This deck carries a furnace's heater, tube and manifold, about 160 kg. With the tube's axis as datum (x right, y back), it rests on two rails 50.8 mm wide whose inner edges are at y -284 and 315, between side rails at x ±399.

- Heater: four M8 on a 560 mm circle at 45°, with a fibre collar of 349 mm passing through.
- Manifold, hung below: four M6 on a 390 mm circle at 45°.
- Shutter drive, below: M8 at x -330, y 90 and 220.
- Hood, below: M5 at x ±282, y -200 and 40.
- Earth: M8 at -340, -145.
- Lift column with its saddle, at the right: 214 wide about y 0, reaching in to x 309 as it is lowered through.
- Cables and hoses, at y -250: 24 mm clear at x -375, 44 at -325, 14 at -245, 26 at ±200, 30 at 315.

150 a year.

Everything hangs from or stands on this one piece, so a single thick plate beats a frame with brackets: S235, 12.7 mm, 796 x 689 mm. It overlaps each rail by about 45 mm for welding and clears the side rails by 1 mm.

The weakest section runs through the throat and the column's slot, where 351 mm of width remains. Even with all 1,600 N on the middle of a 600 mm span, the moment is 240 N m and the stress about 25 MPa.

The thickness also lets every M5, M6 and M8 be tapped straight through, with no nuts to reach from below. The throat is 352 mm, 1.5 mm clear of the collar all round. The column's slot is 220 mm wide, 3 mm clear on each side, and starts at x 305.

A laser cuts outline, throat and ways; the threads follow. The plate is powder coated with the frame, with its threads plugged and a 25 mm spot masked on top round the earth screw, so that the earth's lug lies on bare steel.

The model, in OpenSCAD:

```openscad
// Heater deck. The sizes below are the machine's, with the tube's axis at x 0, y 935.
// The solid's origin is its lower front left corner, 398.2 to the left of that axis and 329 in front of it.

$fn = 192;

PLATE_13 = 12.7;
PLATE_16 = 15.88;
DEPTH = 600;  // where the deck's frame begins
TUBE = 50.8;
MAIN_W = 900;
BAY = 650;
INNER_X = MAIN_W / 2 - TUBE;
FURNACE_Y = 935;
ELEVATOR_HALF = 105;  // half the column's width
REACH = INNER_X - PLATE_16;  // from the column's face to the furnace's axis
HANGER_CIRCLE = 390;
DECK_X = [1 - INNER_X, INNER_X - 1];
DECK_Y = [DEPTH + 6, DEPTH + BAY + TUBE - 6];
THROAT_SEAT = 350;
HEATER_CIRCLE = 560;
HOOD_W = 540;
LIP = 24;  // folded feet take the hood's screws
HOOD_LIP_Y = [720, 990];
SHUTTER_AT = [-330, 1090];
SHUTTER_FEET = [-65, 65];
DECK_WAY_Y = 685;
DECK_WAYS = [  // x, bore
    [-375, 24],  // thermocouples
    [-325, 44],  // heater
    [-245, 14],  // leak
    [-200, 26],  // water up
    [200, 26],   // water down
    [315, 30],   // elevator
];
EARTH_SCREW = [-340, 790];

// A rectangle between two corners, with its corners rounded by r.
module block(x, y, r = 0) {
    offset(r = r) offset(delta = -r)
        translate([x[0], y[0]]) square([x[1] - x[0], y[1] - y[0]]);
}

module bore(d, at) {
    translate(at) circle(d = d);
}

module bolt_circle(d, centre, circle, count, start = 45) {
    for (k = [0 : count - 1])
        translate(centre) rotate(start + 360 * k / count) bore(d, [circle / 2, 0]);
}

// Features are placed by the layout's sizes, while the piece keeps its origin at its own corner.
translate([-DECK_X[0], -DECK_Y[0], 0])
linear_extrude(PLATE_13)
difference() {
    block(DECK_X, DECK_Y);
    bore(THROAT_SEAT + 2, [0, FURNACE_Y]);

    // round the elevator's column
    block([REACH - 78, INNER_X + 20],
          [FURNACE_Y - ELEVATOR_HALF - 5, FURNACE_Y + ELEVATOR_HALF + 5], 10);

    // heater and shutter drive, tapped M8
    bolt_circle(8, [0, FURNACE_Y], HEATER_CIRCLE, 4);
    for (y = SHUTTER_FEET) bore(8, SHUTTER_AT + [0, y]);

    // hangers, tapped M6
    bolt_circle(6, [0, FURNACE_Y], HANGER_CIRCLE, 4);

    // hood, tapped M5
    for (x = [-1, 1] * (HOOD_W + LIP) / 2, y = [HOOD_LIP_Y[0] + 15, HOOD_LIP_Y[1] - 15])
        bore(5, [x, y]);

    // earth screw, tapped M8
    bore(8, EARTH_SCREW);

    for (way = DECK_WAYS) bore(way[1], [way[0], DECK_WAY_Y]);
}
```
